On each 3 mm rod of a wooden abacus, five of these beads share a 69 mm length and one has 18.5 mm to itself; a fingertip slides them singly or in a pushed stack, and after a move at least 6 mm must separate counted from uncounted beads. Neighbouring rods are 20.9 mm apart and a fixed strut stands 12.5 mm behind the rod's axis. Beads may be shoved along the rod with 50 N, must run freely from 30 to 80 % relative humidity, and are needed at 156,000 a year from a shop that has no specially ground profile cutters.

At this number, seconds of cutting decide the shape. Two straight cones can be turned with stock tools, and drilled and parted from maple dowel in the same chucking, so the rim runs true to the bore. The slopes also give the fingertip a face to push.

A length of 11.5 mm leaves strokes of 69 − 57.5 = 11.5 mm for the five and 7 mm for the single bead. The rim is 17.6 mm across after a 0.5 mm rounding, which leaves 3.3 mm to the next rod's beads and 3.7 mm to the strut.

The 4 mm bore has 1 mm of play on the rod, far more than damp can take up. End flats of 6 mm pass the push from bead to bead: 50 N on the ring round the bore is about 3 MPa, taken along the grain. Tumbling smooths the turned surface.

CAD program (FreeCAD, mm):

```python
"""Bead."""

import FreeCAD as App
import Part
from FreeCAD import Vector

BEAD_L, BEAD_FLAT_D, BEAD_BORE = 11.5, 6, 4
RIM_APEX, RIM_R = 9, 0.5  # radius at which the two cones meet, and the round on that rim

lower = Part.makeCone(BEAD_FLAT_D / 2, RIM_APEX, BEAD_L / 2)
upper = Part.makeCone(RIM_APEX, BEAD_FLAT_D / 2, BEAD_L / 2, Vector(0, 0, BEAD_L / 2))
bead = lower.fuse(upper).Solids[0]

rim = [e for e in bead.Edges if isinstance(e.Curve, Part.Circle) and abs(e.Curve.Radius - RIM_APEX) < 1e-4]
bead = bead.makeFillet(RIM_R, rim)
bead = bead.cut(Part.makeCylinder(BEAD_BORE / 2, BEAD_L + 2, Vector(0, 0, -1)))

result = bead
Part.show(result)
```
